Users set a microscope's lamp with a thumbwheel at the side of its base. The wheel sits on a potentiometer shaft that hangs down: 6 mm across, with a flat 1.5 mm from its centre. Measure up from the floor plate's top. The shaft's end passes into a 6.6 mm hole in the floor, the flat reaches up to 5.5 mm, and the potentiometer's bush begins at 8.5 mm.

The shaft stands 14.4 mm inside the base's outer face. The wall there has an opening 30 mm wide and 12.5 mm high, through which a fingertip reaches the wheel. Other parts leave 16 mm of radius free inside.

It turns 300 degrees against 8 N mm, and may be pushed with 10 N at its rim against the end stop. It must not work loose or drop off. 2,000 a year.

A 30 mm wheel reaches 0.6 mm past the base's face, and the wide opening lets a fingertip press on its rim. It is moulded in black ABS with 48 shallow flutes for grip.

The bore is D-shaped, 5.96 mm across with its flat at 1.48 mm, for a push fit on the shaft. The flat carries the torque: 10 N at 15 mm is 150 N mm, which presses the flat's edge with 3 x 150 / (4.8 x 2.6²) = 14 MPa. No screw is needed, because the wheel runs 0.5 mm above the floor plate, which keeps it on.

The rim is 7 mm high, so it ends 1 mm below the potentiometer's bush. The hub is 4.8 mm high and lies wholly on the shaft's flat. Between them the wheel is cored to a 2 mm web. With a rim of about 2 mm this keeps the walls even, and the slight taper lets it leave the mould.

The model, in build123d:

```python
"""Dimmer wheel. z = 0 is its underside, 0.5 mm above the floor plate's top."""

from build123d import *

CUT = Mode.SUBTRACT


def outline(points):
    """A sketch from corners (u, v) or (u, v, radius); a list among them is a spline on from the corner before."""
    with BuildSketch() as sketch:
        with BuildLine():
            last = points[0]
            for p in [*points[1:], points[0]]:
                run = p if isinstance(p, list) else [p]
                if run[-1][:2] != last[:2]:
                    (Spline if run is p else Line)(*[q[:2] for q in (last, *run)])
                last = run[-1]
        make_face()
        for u, v, *r in [p[-1] if isinstance(p, list) else p for p in points]:
            if any(r):
                fillet(sketch.vertices().sort_by_distance((u, v, 0))[0], r[0])
    return sketch.face()


def spin(profile, at=Pos(), mode=Mode.ADD):
    add(at * Solid.revolve(Plane.XZ * outline(profile), 360, Axis.Z), mode=mode)


def drill(holes):
    tools = []
    for h in holes:
        plane = Plane(h.at, z_dir=h.way)
        tools.append(Solid.make_cone(h.d / 2, 0, h.d / 2, plane) if h.kind == "sink" else Solid.make_cylinder(h.d / 2, h.depth, plane))
        if h.kind == "tap":
            tools[-1] += Solid.make_cylinder(round(h.d - h.pitch, 2) / 2, h.depth + 2.5 * h.pitch, plane)
    for tool in tools:
        add(tool, mode=CUT)


def fluted(profile, count, width, depth, foot, tip, holes=()):
    """A moulded knob or ring with round flutes from (r, z) foot out through the small end at tip."""
    r = (width**2 / 4 + depth**2) / (2 * depth)
    a, b = Vector(foot[0] + r - depth, 0, foot[1]), Vector(tip[0] + r - depth, 0, tip[1])
    with BuildPart() as knob:
        spin(profile)
        with PolarLocations(0, count, 180 / count):
            add(Solid.make_cylinder(r, (b - a).length + 1, Plane(a, z_dir=b - a)), mode=CUT)
        drill(holes)
    return knob.part


with BuildPart() as wheel:
    add(fluted([(0, 0), (15, 0), (14.8, 7, 0.5), (13, 7), (12.9, 2, 0.6), (5.1, 2), (5, 4.8), (0, 4.8)], 48, 1.2, 0.35, (15, 0.5), (14.8, 7)))
    with BuildSketch():
        Circle(2.98)
        with Locations((0, 3.48)):
            Rectangle(6, 4, mode=CUT)
    extrude(amount=5, mode=CUT)

result = wheel.part
```
